Shavings that slide straight up a plane's blade tear the wood ahead of the edge. This plate lies on the blade and bends them over just behind the edge. It also passes the depth adjustment on to the blade.

Distances are up from the edge, heights from the blade's top face:
- Blade: 50.8 mm wide. No shaving may get between the two.
- A clamp's foot presses at 9.3 to 12 mm, at a height of 4.5 mm, with 330 N. It stays put while the blade slides 1.7 mm down and 2.5 mm up, and its height mustn't change.
- A second clamp point presses at 93 mm with 280 N.
- At 48 mm a fixed screw with a 10 mm head passes through; the plate lifts off over it.
- At 65 mm an 8 mm screw from below holds plate and blade together.
- At 82 mm a round-ended adjuster nose, 4 mm thick along the blade and 4.6 mm wide, drives the plate with up to 200 N. The blade tilts by up to 1.5° each way.
- Quantity: 20,000 a year.

I stamp and bend the plate from 2 mm C45 strip and blacken it. Near the edge it rises into an arch 4.5 mm high, then drops at 45° to a lip 1.2 mm behind the edge. The lip's seat is ground 3° undercut, so its front line touches first and shuts out shavings.

The arch has a flat top from about 7.8 to 11.9 mm. As the blade slides, some of that flat always stays under the clamp's foot, at least 0.8 mm of it, so the height there doesn't change.

An eye 16 mm long and 11 mm wide passes the 10 mm head. The adjuster's window is 4.2 mm long, for 0.2 mm of play, and 12 mm wide, so the plate can tilt. The 8 mm screw is tapped straight into the strip with a 0.75 mm pitch. That gives 2.7 turns in 2 mm, where the usual 1.25 mm pitch gives 1.6.

The part in OpenSCAD (millimetres):

```openscad
// Chipbreaker.

$fn = 96;

BLADE_W = 50.8;
BREAKER_T = 2;
BREAKER_L = 120;
BREAKER_SHOULDER = 74;
BREAKER_TOP_W = 25;
// the arch's top is flat, and stays tight under the clamp's foot as the blade is fed
SETBACK = 1.2;
ARCH = 4.5;
ARCH_REAR = 12.5;
ARCH_UP = 18;
ARCH_DOWN = 45;
ARCH_R = 3;
// the lip's seat is ground so that its front edge closes on the blade
UNDERCUT = 3;
LIP_STOCK = 0.3;
BREAKER_EYE = [16, 11];
WINDOW = [4.2, 12];
BREAKER_SCREW_U = 65;
BREAKER_THREAD = 8;
NOSE_U = 82;
CAP_SCREW_U = 48;

function reverse(list) = [for (i = [len(list) - 1 : -1 : 0]) list[i]];

// An outline from its half above the x axis.
function both_sides(half) = concat([for (p = half) [p.x, -p.y]], reverse(half));

// The points of an arc of radius r in the corner p between a and b.
function corner(a, p, b, r) =
    r == 0 ? [p] :
    let (
        u = (a - p) / norm(a - p),
        v = (b - p) / norm(b - p),
        half = acos(u * v) / 2,
        centre = p + (u + v) / norm(u + v) * r / sin(half),
        start = p + u * r / tan(half) - centre,
        from = atan2(start.y, start.x),
        turn = sign(cross(v, u)) * (180 - 2 * half),
        steps = ceil(abs(turn) * $fn / 360)
    )
    [for (i = [0 : steps])
        let (angle = from + turn * i / steps)
        centre + r * [cos(angle), sin(angle)]];

// A closed outline with a radius for each of its corners.
function rounded(points, radii) =
    let (n = len(points))
    [for (i = [0 : n - 1])
        each corner(points[(i + n - 1) % n], points[i], points[(i + 1) % n], radii[i])];

// The chipbreaker's middle line, from its top over the arch to the lip as it is stamped.
function arch_line() =
    let (
        t = BREAKER_T / 2,
        lip = [SETBACK + t * sin(ARCH_DOWN) - LIP_STOCK * cos(ARCH_DOWN),
               -t * cos(ARCH_DOWN) - LIP_STOCK * sin(ARCH_DOWN)],
        top = ARCH - t
    )
    [
        [BREAKER_L, t],
        [ARCH_REAR + (top - t) / tan(ARCH_UP), t],
        [ARCH_REAR, top],
        [lip.x + (top - lip.y) / tan(ARCH_DOWN), top],
        lip
    ];

// The sharp-cornered line at a height t above the middle line, square to the strip.
function arch_face(t) =
    let (
        up_shift = t * tan(ARCH_UP / 2),
        down_shift = t * tan(ARCH_DOWN / 2)
    )
    arch_line() + [
        [0, t],
        [up_shift, t],
        [up_shift, t],
        [-down_shift, t],
        [-t * sin(ARCH_DOWN), t * cos(ARCH_DOWN)]
    ];

module breaker_outline() {
    half = [
        [0, BLADE_W / 2],
        [BREAKER_SHOULDER, BLADE_W / 2],
        [BREAKER_L, BREAKER_TOP_W / 2]
    ];
    difference() {
        polygon(rounded(both_sides(half), [0, 0, 3, 3, 0, 0]));

        translate([CAP_SCREW_U, 0])
            hull()
                for (side = [-1, 1])
                    translate([side * (BREAKER_EYE[0] - BREAKER_EYE[1]) / 2, 0])
                        circle(d = BREAKER_EYE[1]);

        translate([BREAKER_SCREW_U, 0])
            circle(d = BREAKER_THREAD);

        translate([NOSE_U, 0])
            offset(r = 1)
                square([WINDOW[0] - 2, WINDOW[1] - 2], center = true);
    }
}

// the bent strip, with the bends' inner and outer radii
module strip() {
    upper = arch_face(BREAKER_T / 2);
    lower = arch_face(-BREAKER_T / 2);
    inner = ARCH_R;
    outer = ARCH_R + BREAKER_T;

    rotate([90, 0, 0])
        linear_extrude(height = 2 * BLADE_W, center = true)
            polygon(rounded(
                concat(upper, reverse(lower)),
                concat([0, inner, outer, outer, 0], reverse([0, outer, inner, inner, 0]))
            ));
}

// the lip's ground seat
module seat() {
    translate([SETBACK, 0, 0])
        rotate([0, -UNDERCUT, 0])
            translate([0, 0, -BREAKER_T])
                cube([5 * BREAKER_T, 2 * BLADE_W, 2 * BREAKER_T], center = true);
}

module breaker() {
    difference() {
        intersection() {
            strip();
            linear_extrude(height = 20, center = true)
                breaker_outline();
        }
        seat();
    }
}

breaker();
```
